Design the carrier for two charging contacts on the back of a mobile robot. It docks unattended, several times a day.

Datum: outer face of the steel body panel, midway between the contacts.
- Contacts: two copper plates, 50 x 40 x 8 mm with 7 mm corner radii, side by side at ±38 mm. Each is held by an M8 screw through its middle, with the nut behind.
- The panel is 2 mm thick and has 34 mm clearance holes for those nuts, and M5 threads at ±80 mm across and ±25 mm up.
- 48 V nominal, up to 58 V, 40 A. The contacts get warm.
- The contacts must not turn when their screws are tightened, and must stand proud for the dock.
- A bumper stands 40 mm out from the panel; the contacts must stay well behind that.
- Indoor dust. 100 a year.

The carrier must insulate, stay stiff when warm and hold two copper plates square. Phenolic laminate does all three and comes as sheet, so the block is routed from 15 mm stock, all from the front in one set-up.

Each contact sits in a pocket 4 mm deep. That stops it turning, leaves 4 mm of copper proud, and keeps 11 mm of laminate under the screw. The contact's face is then 19 mm from the panel, well behind the bumper. The pockets are 0.5 mm larger than the plates, and their 6.5 mm corners suit both a sturdy cutter and the plates' 7 mm radii.

Between the pockets stands a 25.5 mm bridge of laminate, a long path for 58 V even when dusty.

The block measures 180 x 70 mm, which leaves 7 mm of material outside the four 5.5 mm fixing holes. The outer corners are rounded to 6 mm.

The part in CadQuery (millimetres):

```python
"""Charge block."""

import cadquery as cq

CHARGE_BLOCK = (180, 70, 15)
CHARGE_PITCH = 76
CHARGE_SCREW_PITCH = (160, 50)
CONTACT, CONTACT_SUNK, CHARGE_BLOCK_R = (50, 40, 8), 4, 6
CLEAR = {3: 3.4, 4: 4.5, 5: 5.5, 6: 6.6, 8: 9, 10: 11, 12: 13.5}

CONTACTS = [(s * CHARGE_PITCH / 2, 0) for s in (1, -1)]
CONTACT_POCKET = (CONTACT[0] + 0.5, CONTACT[1] + 0.5, 6.5)


def make_charge_block():
    long, wide, t = CHARGE_BLOCK
    pockets = (
        cq.Workplane("XY", origin=(0, 0, t - CONTACT_SUNK))
        .pushPoints(CONTACTS)
        .rect(*CONTACT_POCKET[:2])
        .extrude(CONTACT_SUNK)
        .edges("|Z")
        .fillet(CONTACT_POCKET[2])
    )
    return (
        cq.Workplane("XY")
        .box(long, wide, t, centered=(True, True, False))
        .edges("|Z")
        .fillet(CHARGE_BLOCK_R)
        .cut(pockets)
        .faces(">Z")
        .workplane(origin=(0, 0, t))
        .pushPoints(CONTACTS)
        .hole(CLEAR[8])
        .rarray(*CHARGE_SCREW_PITCH, 2, 2)
        .hole(CLEAR[5])
    )


result = make_charge_block()
```
